A C20 mains plug needs a stiff front that slides over the outlet's boss, covers the blades and holds them parallel: a recess of 29 x 21 mm, 19.5 mm deep, inside the 40 x 28 mm that neighbouring plugs leave. From the centre of its mouth, three brass blades of 6 x 2 mm stand at (0, -4), (-6.5, 4) and (6.5, 4) mm; they are pushed in from behind, have roots 6.3 mm wide, and stop with shoulders 7.8 mm wide and 2 mm thick at a depth of 22 mm. Plasticised PVC is moulded on behind, from 21 mm on and no larger than 30.5 x 22.5 mm, and must not come off when the cord is pulled with 133 N; the part has to be V-0, and 200,000 are needed a year.

PBT-GF30 V0 is stiff enough for a thin shroud, and PVC's plasticiser does not crack it. It is injection moulded, with 0.6 degree of draft.

The recess has its 29 x 21 mm at half depth, so draft costs only 0.1 mm a side at either end. Walls of 1.7 to 2.1 mm bring the outside to 33 x 25 mm.

The floor is 2.5 mm thick. Its seats, 6.2 x 2.05 mm, let a blade through and grip its wider root. 

Behind the box a hollow spigot of 26.6 x 17.6 mm runs to 25.5 mm, for plastic to fill and surround. A lip on each wide side, 16 mm wide and 0.8 mm high, gives the PVC an edge to lock behind. If the lips alone took the 133 N, they would bear on 2 x 16 x 0.8 mm², or 5 MPa, which is high for soft PVC and has to be tested. The two lips need a slide each in the tool. The gate sits on one of them, where the PVC buries its scar.

The part in OpenSCAD (millimetres):

```openscad
// C20 shroud. The crimped blades are pushed through its floor from behind, up to their shoulders.

$fn = 96;
eps = 0.01;

DRAFT = 0.6;  // hard mouldings
RECESS_W = 29;
RECESS_H = 21;
RECESS_R = 2;
RECESS_L = 19.5;
BLADE_T = 2;
C20_PITCH = 13;
C20_OFFSET = 8;
BLADES = [
    [0, -C20_OFFSET / 2],              // earth
    [-C20_PITCH / 2, C20_OFFSET / 2],  // line
    [C20_PITCH / 2, C20_OFFSET / 2],   // neutral
];
ROOT_W = 6.3;
SHROUD_WALL = 1.8;
SHROUD_L = 21;
SHROUD_EDGE = 0.7;
FLOOR_Z = 22;  // back of the floor that carries the blades
SEAT_W = ROOT_W - 0.1;  // a blade passes freely, and its root bites
SEAT_H = BLADE_T + 0.05;
SPIGOT_W = 26.6;
SPIGOT_H = 17.6;
SPIGOT_R = 3.8;
SPIGOT_END = 25.5;
LIP_W = 16;
LIP_H = 0.8;
LIP_L = 1.8;

slope = tan(DRAFT);

function arc(centre, r, from, to, steps = $fn / 4) =
    [for (i = [0:steps]) let (a = from + (to - from) * i / steps) centre + r * [cos(a), sin(a)]];

// A convex block with rounded corners. The profile lists [corner radius, z] from the bottom up;
// width and height are those of the section whose corner radius is radius.
module rounded_block(width, height, radius, profile) {
    hull()
        for (x = [-1, 1], y = [-1, 1])
            translate([x * (width / 2 - radius), y * (height / 2 - radius), 0])
                rotate_extrude()
                    polygon(concat(
                        [[0, profile[0][1]]],
                        profile,
                        [[0, profile[len(profile) - 1][1]]]
                    ));
}

// The shroud's outside: a box, and behind it a spigot with two lips that the body locks round.
module shroud_blank() {
    r = RECESS_R + SHROUD_WALL;
    edge = arc(
        [r + SHROUD_EDGE * slope - SHROUD_EDGE / cos(DRAFT), SHROUD_EDGE],
        SHROUD_EDGE, -90, -DRAFT
    );
    rounded_block(
        RECESS_W + 2 * SHROUD_WALL, RECESS_H + 2 * SHROUD_WALL, r,
        concat(edge, [[r + SHROUD_L * slope, SHROUD_L]])
    );

    // spigot
    rounded_block(SPIGOT_W, SPIGOT_H, SPIGOT_R, [
        [SPIGOT_R, SHROUD_L - eps],
        [SPIGOT_R, SHROUD_L],
        [SPIGOT_R - (SPIGOT_END - SHROUD_L) * slope, SPIGOT_END],
    ]);

    // lips
    translate([-LIP_W / 2, -SPIGOT_H / 2 - LIP_H, SPIGOT_END - LIP_L])
        cube([LIP_W, SPIGOT_H + 2 * LIP_H, LIP_L]);
}

module spigot_room() {
    r = SPIGOT_R - SHROUD_WALL;
    rounded_block(SPIGOT_W - 2 * SHROUD_WALL, SPIGOT_H - 2 * SHROUD_WALL, r, [
        [r - (SPIGOT_END - FLOOR_Z) * slope, FLOOR_Z],
        [r, SPIGOT_END],
        [r, SPIGOT_END + eps],
    ]);
}

module recess() {
    widen = RECESS_L * slope;  // the recess has its size at half depth
    width = RECESS_W + widen;
    height = RECESS_H + widen;
    edge = SHROUD_EDGE / 2;

    mouth = arc(
        [RECESS_R - edge * slope + edge / cos(DRAFT), edge],
        edge, 270, 180 + DRAFT
    );
    floor_edge = arc(
        [RECESS_R - (RECESS_L - edge) * slope - edge / cos(DRAFT), RECESS_L - edge],
        edge, DRAFT, 90
    );

    // the mouth flares, so it is stacked from thin convex layers
    flare = concat([[mouth[0][0], -eps]], mouth);
    for (i = [0:len(flare) - 2])
        rounded_block(width, height, RECESS_R, [flare[i], flare[i + 1]]);

    rounded_block(width, height, RECESS_R, concat([mouth[len(mouth) - 1]], floor_edge));
}

// The shroud with its floor whole.
module shroud_shot() {
    difference() {
        shroud_blank();
        recess();
        spigot_room();
    }
}

module seats() {
    for (p = BLADES)
        translate([p[0] - SEAT_W / 2, p[1] - SEAT_H / 2, RECESS_L - eps])
            cube([SEAT_W, SEAT_H, FLOOR_Z - RECESS_L + 2 * eps]);
}

difference() {
    shroud_shot();
    seats();
}
```
